- Job: guides a wafer box down onto one steel pin of a load port and lets it slide only toward or away from the box's centre.
- Pin: 12 mm across, rounded, 13 mm high. Heights are from its foot. At home it stands 14 mm from the middle of the cap named below, on the side away from the box's centre.
- The guiding faces must meet at 14.5 mm, stand at 90 degrees to each other, and catch a pin 10 mm off centre either way.
- The box's polycarbonate floor is injected over the part and must lock it in for good. The part's top lies at 20.5 mm; nothing may hang below 0.
- A 2 mm cap, 72 mm along the slide and 40 mm across, with 13 mm corners, closes the top flush. It has two 3 mm holes, 42 mm apart along its length, and must not cave in under the melt.
- Load: a landing box may put its whole 86 N on one part.
- Room: 90 x 55 mm.
- 200,000 a year.

An open-bottomed V groove does the guiding. Its apex is at 14.5 mm and the body ends 0.2 mm above the pin's foot, so the half-mouth is 14.3 mm and a pin 10 mm off still enters.

The block is injection moulded in PBT-GF30, stiff enough to hold the groove's shape while hot polycarbonate packs round it. Glass may wear the pin, so that needs a test.

A solid block would sink, so it is cored from above. The flanks keep 3.5 mm measured upright, about 2.5 square to the face. Eight ribs, 1.4 thick at 6 mm pitch, back the flanks and prop the cap, whose free spans are then under 5 mm. The cap sits in a 2 mm recess on two pins of 3.04 mm, a light press in its holes. The recess is 72.2 x 40.2 with 13.1 mm corners, 0.1 mm larger than the cap all round; at the cap's own 72 x 40, a cap moulded slightly large would jam in it. Melt that creeps into the gap stops at the ledge under the cap.

A flange 76 x 44 and 4 thick overhangs the 58 x 38 body all round. The floor's plastic closes under it and locks the block in.

The part in build123d (millimetres):

```python
"""V block. Hollow; close ribs back the flanks and prop the cap against the shell's melt.

The origin is the middle of the top face, 20.5 above the pin's foot; x points away from the box's centre.
DATUM (the pin's foot), APEX and BLOCK_TOPS are heights from the centre of the box's door.
"""

from build123d import *

MID = 166.3
DATUM = -166.5
RIB = 2.5
DRAFT = 0.6
PLAY = 0.2
CUT = Mode.SUBTRACT
BLOCK, BLOCK_T, BLOCK_TOPS, APEX = (76, 44, 15), 4, (-146, -146, -140), DATUM + 14.5
GROOVE, BLOCK_RIM, BLOCK_CAP_T, BLOCK_PIN_PITCH, BLOCK_PIN_D = (58, 38), 2, 2, 42, 3
BLOCK_RIBS, BLOCK_RIB_PITCH, BLOCK_PIN_GRIP = 8, 6, 0.04


def span(middle, size):
    return middle - size / 2, middle + size / 2


def rounded(size, by=0, mode=Mode.ADD):
    """Sketches a rectangle (width, height, corner radius), grown all round."""
    return RectangleRounded(size[0] + 2 * by, size[1] + 2 * by, size[2] + by, mode=mode)


def stand(sketch, plane, height, taper, mode):
    """Stands a drafted extrusion of the sketch on a plane."""
    form = plane * extrude(sketch, height, taper=taper, mode=Mode.PRIVATE)
    return form if mode == Mode.PRIVATE else add(form, mode=mode)


def pad(x, y, z, draw, mode=Mode.ADD, r=0, taper=DRAFT):
    """A rectangular pad or pocket over three spans, drafted along the axis in which its steel draws."""
    k, spans, axes = "xyz".index(draw), (x, y, z), [a.direction for a in (Axis.X, Axis.Y, Axis.Z)]
    start, stop = spans[k]
    with BuildSketch() as base:
        Rectangle(*(abs(b - a) for a, b in (spans[k - 2], spans[k - 1])))
        if r:
            fillet(base.vertices(), r)
    middle = Vector([start if i == k else sum(s) / 2 for i, s in enumerate(spans)])
    return stand(base.sketch, Plane(middle, axes[k - 2], axes[k] * (stop - start)), abs(stop - start), taper, mode)


def prism(plane, points, amount, mode=Mode.ADD, both=False, taper=0):
    """Extrudes a polygon; a third number at a point is that corner's radius."""
    with BuildSketch(plane) as base:
        Polygon(*[p[:2] for p in points], align=None)
        for u, v, r in (p for p in points if len(p) == 3):
            fillet(base.vertices().sort_by_distance((u, v, 0))[0], r)
    return extrude(base.sketch, amount, dir=plane.z_dir, both=both, taper=taper, mode=mode)


def peg(x, y, z, d, mode=Mode.ADD, taper=DRAFT):
    """A round boss or hole over a span of z."""
    with BuildSketch() as base:
        Circle(d / 2)
    return stand(base.sketch, Plane((x, y, z[0]), (1, 0, 0), (0, 0, z[1] - z[0])), abs(z[1] - z[0]), taper, mode)


def vee(apex):
    return prism(Plane.YZ, [(-20, apex - 20), (20, apex - 20), (0, apex)], BLOCK[0], Mode.PRIVATE, both=True)


def block_form(top):
    """The outside of a capped V block, hanging from its top face."""
    with BuildPart() as form:
        with BuildSketch():
            rounded(BLOCK)
        extrude(amount=-BLOCK_T, taper=1)
        pad(span(0, GROOVE[0]), span(0, GROOVE[1]), (0, -MID - top), "z", r=4)
        add(vee(APEX - top), mode=CUT)
    return form.part


top = BLOCK_TOPS[0]

apex = APEX - top
with BuildPart() as block:
    add(block_form(top))
    with BuildPart(mode=CUT):
        with BuildSketch():
            RectangleRounded(GROOVE[0] - 2 * RIB, GROOVE[1] - 2 * RIB, 1)
            with GridLocations(BLOCK_RIB_PITCH, 0, BLOCK_RIBS, 1):
                Rectangle(1.4, BLOCK[1], mode=CUT)
        extrude(amount=3 - MID - top, taper=DRAFT)
        add(vee(apex + 3.5), mode=CUT)
    with BuildSketch():
        rounded(BLOCK, PLAY / 2 - BLOCK_RIM)  # the cap's recess, with play all round
    extrude(amount=-BLOCK_CAP_T, mode=CUT)
    for x in span(0, BLOCK_PIN_PITCH):
        peg(x, 0, (apex + 1.5, 0), BLOCK_PIN_D + BLOCK_PIN_GRIP, taper=0)

result = block.part
```
